I need the block that joins a landing leg to the side of a helicopter's frame and also holds a side rail. Four per machine, 600 a year, outdoors in mud and spray.

Take y outward from the frame's wall and z up from the leg's top face. The leg is a flat bar 32 wide that passes underneath, with M6 screws coming up at y 10 and 30. The wall has M6 threads at z 52 and 78, reached from outside. A flange sticks out of the wall above you: underside at z 123, top of the stack at z 128, edge at y 26. The rail is a 16 mm tube running fore and aft, centred at y 48, z 115, and must not slide or turn. All screws lie in one plane.

A hard landing pushes up with 830 N at the leg's end, 269 out from the wall. The rail can pull 150 N sideways.

The interfaces all lie in one plane, so the post is a profile 22 thick, milled from 6061-T6 with the outline cut from one side.

The foot is 38 deep, enough for both leg screws in tapped holes 14 deep. Above it a column 20 thick stands flat on the wall. At worst it takes the leg's whole moment: 830 N × 269 mm = 223 N m. That puts 217 MPa at the lower bolt's hole, below 275, and 2.6 kN on the bolt.

The flange is in the way of a straight post. The column therefore stops at z 115, 8 below it, and an arm reaches outward and up round the flange's edge to the rail. The rail's bore is 16.2, so the tube slides through both posts on a side, and an M5 set screw from the outer face locks it. The wall over the bore is thinnest at the top, 3.9 mm.

CAD program (build123d, mm):

```python
"""Leg post, in the machine's coordinates: the frame's wall is at y 102 and the leg's top face at z 302."""

from build123d import *

FRAME_Y = 102
POST_T = 22
POST_BOLT_Z = (354, 380)
LEG_BOLT_Y = (112, 132)
RAIL_Y = 150
RAIL_Z = 417
RAIL_D = 16
LEG_T = 10
LEG_Z = 297
TOP, END, SIDE = Plane.XY, Plane.YZ, Plane.XZ  # a sketch on SIDE is extruded toward -y
ADD = Mode.ADD
CUT = Mode.SUBTRACT


def outline(points, r=0):
    """A polygon with its corners rounded by r, or by a point's third number."""
    face = Face(Wire.make_polygon([p[:2] for p in points]))
    for u, v, radius in [(*p, r)[:3] for p in points]:
        if radius:
            face = face.fillet_2d(radius, [face.vertices().sort_by_distance((u, v, 0))[0]])
    return face


def slab(sketch, start, end, on=TOP, mode=ADD):
    """Extrudes a sketch between two levels of a plane."""
    return extrude(on.offset(start) * sketch, amount=end - start, dir=on.z_dir, mode=mode)


def bosses(centres, d, start, end, on=TOP, mode=ADD):
    add([Solid.make_cylinder(d / 2, end - start, Plane(on.from_local_coords((u, v, start)), on.x_dir, on.z_dir)) for u, v in centres], mode=mode)


def holes(centres, d, start, end, on=TOP):
    bosses(centres, d, start, end, on, CUT)


low = LEG_Z + LEG_T / 2
with BuildPart() as post:
    slab(outline([(FRAME_Y, low), (140, low), (140, low + 18, 4), (122, low + 34, 8), (122, 390, 8), (166, 404, 8), (166, 429, 8), (136, 429, 4), (128, 417, 6), (FRAME_Y, 417)]),
         -POST_T / 2, POST_T / 2, END)
    holes([(RAIL_Y, RAIL_Z)], RAIL_D + 0.2, -POST_T, POST_T, END)
    holes([(0, z) for z in POST_BOLT_Z], 6.6, -122, -FRAME_Y, SIDE)
    holes([(0, RAIL_Z)], 5, -166, -RAIL_Y, SIDE)
    holes([(0, y) for y in LEG_BOLT_Y], 6, low, low + 14)

result = post.part
```
